When a worn dental turbine is pulled out of its head, two rubber O-rings of 0.9 mm cord must stay on its front bearing. This part holds them there. The bearing is 6.35 mm outside, with a groove 6.15 mm in diameter and 0.2 mm wide that starts 0.45 mm behind its front face; the part goes on from that end. The O-rings press on it from behind.

In use it also rests against the floor of the head's 8.1 mm seat, which has a 6.8 mm opening, with about 3 N; a press on the bur-release button raises that to 58 N. It sees oil and 250 steam cycles. 10,000 a year.

The groove is only 0.1 mm deep, so the ring must close fully into it. Its bore is 6.15 mm, equal to the groove, and a 0.6 mm gap lets it spring open by 0.2 mm to pass over the bearing.

The O-rings' cord is centred on about 7.25 mm. An outside of 7.6 mm reaches past that, so the rubber can't easily roll over the ring. Except at the gap, it also overlaps the head's floor by 0.4 mm, and it clears the seat's wall. The 58 N push can reach it from the groove's rear wall, 0.225 mm inside the floor's edge; how it stands that bending is to be tested.

Hard stainless 301 strip gives the spring and stands steam. At 0.15 mm thick it drops into the 0.2 mm groove with 0.05 mm to spare. Bore and gap are pierced, then the ring is blanked and tumbled; no forming follows.

The part in CadQuery (millimetres):

```python
"""Snap ring."""

import cadquery as cq

GROOVE_D = 6.15
STRIP_T = 0.15
SNAP_D = 7.6
SNAP_GAP = 0.6

ring = cq.Workplane("XY").circle(SNAP_D / 2).circle(GROOVE_D / 2).extrude(STRIP_T)
gap = cq.Workplane("XY").box(SNAP_D, SNAP_GAP, STRIP_T, centered=(False, True, False))

result = ring.cut(gap)
```
